- Carries one free axis of a haptic arm's gimbal and turns its encoder.
- z runs along the axis, from the hub's face nearest the hand; positive is away from the hand.
- Two ball bearings of 8 mm bore sit in the hub, with the outer faces of their inner rings at z -1.1 and 19.8.
- Hand side: a slit clamp with an 8 mm bore from z -1.6 to -12.1. A 2 mm cross pin passes at z -8.8, 0.6 mm off centre.
- Encoder side: a base with an 11.1 mm hole from z 20, then a code wheel of 6 mm bore from z 23.5 to 32, held by an M2.5 set screw.
- The encoder's index must always lie in mid travel.
- Load: 8.8 N at the hand, 160 mm away, so 1.4 Nm; 125° of travel.
- Two per arm, 60 a year.

Everything beyond this axis hangs from one end of the axle, and the bearings limit it to 8 mm. Steel is three times as stiff as aluminium at that size, so it is turned from 42CrMo4. At 1.4 Nm the stress is 28 MPa.

The main length is 7.98 mm, so it slides through both bearings and is bonded there; nothing is pressed on through the balls. A collar of 10 mm, 2 mm thick, stops against the far inner ring and clears the encoder's base. The tip is 5.98 mm for the code wheel.

Two features fix the index. The cross hole lies 0.6 mm off centre, so the axle fits its clamp one way round only. A flat, 2.5 mm from the axis and square to that hole, takes the wheel's set screw. No one has to set an angle at assembly.

The part in FreeCAD (millimetres):

```python
"""Gimbal axle."""

import FreeCAD as App
import Part
from FreeCAD import Vector

LEAD_IN = 0.3
CROSS_PIN = 2  # a spring pin clocks the axle in its clamp
PIN_PLAY = 0.02
GIMBAL_BEARING = (8, 16, 5, 18, 1.1)
SHIM_D = {4: 5.5, 6: 8, 8: 10, 10: 13, 25: 29}  # by bore: a shim touches the inner ring only
WHEEL_Z = (3.5, 12)
GIMBAL_RECESS = 1.3
HUB_HEIGHTS = (26, 20, 20)  # the first hub lies furthest from the hand, so its bearings stand wider apart
AXLE_END, AXLE_TIP_D, AXLE_TIP_L, AXLE_FLAT, AXLE_PIN = -11.5, 6, 12, 2.5, (0.6, -8.8)  # the pin lies off centre, so the axle goes in one way only


def turned_axle(height):
    """It slides into its bearings up to the collar; the code wheel slides on its tip."""
    r, tip = (GIMBAL_BEARING[0] - PIN_PLAY) / 2, (AXLE_TIP_D - PIN_PLAY) / 2
    collar, end = height - GIMBAL_RECESS + GIMBAL_BEARING[4], height + AXLE_TIP_L
    shaft_z, tip_z = AXLE_END + LEAD_IN, collar + 2
    lead_in = Part.makeCone(r - LEAD_IN, r, LEAD_IN, Vector(0, 0, AXLE_END))
    return lead_in.multiFuse([
        Part.makeCylinder(r, collar - shaft_z, Vector(0, 0, shaft_z)),
        Part.makeCylinder(SHIM_D[8] / 2, 2, Vector(0, 0, collar)),
        Part.makeCylinder(tip, end - LEAD_IN - tip_z, Vector(0, 0, tip_z)),
        Part.makeCone(tip, tip - LEAD_IN, LEAD_IN, Vector(0, 0, end - LEAD_IN)),
    ]).removeSplitter()


height = HUB_HEIGHTS[1]

axle = turned_axle(height)
flat = Part.makeBox(
    2 * AXLE_TIP_D, AXLE_TIP_D - AXLE_FLAT, AXLE_TIP_L - WHEEL_Z[0],
    Vector(-AXLE_TIP_D, AXLE_FLAT, height + WHEEL_Z[0]),
)
pin_hole = Part.makeCylinder(CROSS_PIN / 2, 30, Vector(AXLE_PIN[0], -15, AXLE_PIN[1]), Vector(0, 1, 0))
axle = axle.cut(flat).cut(pin_hole)

result = axle
Part.show(result)
```
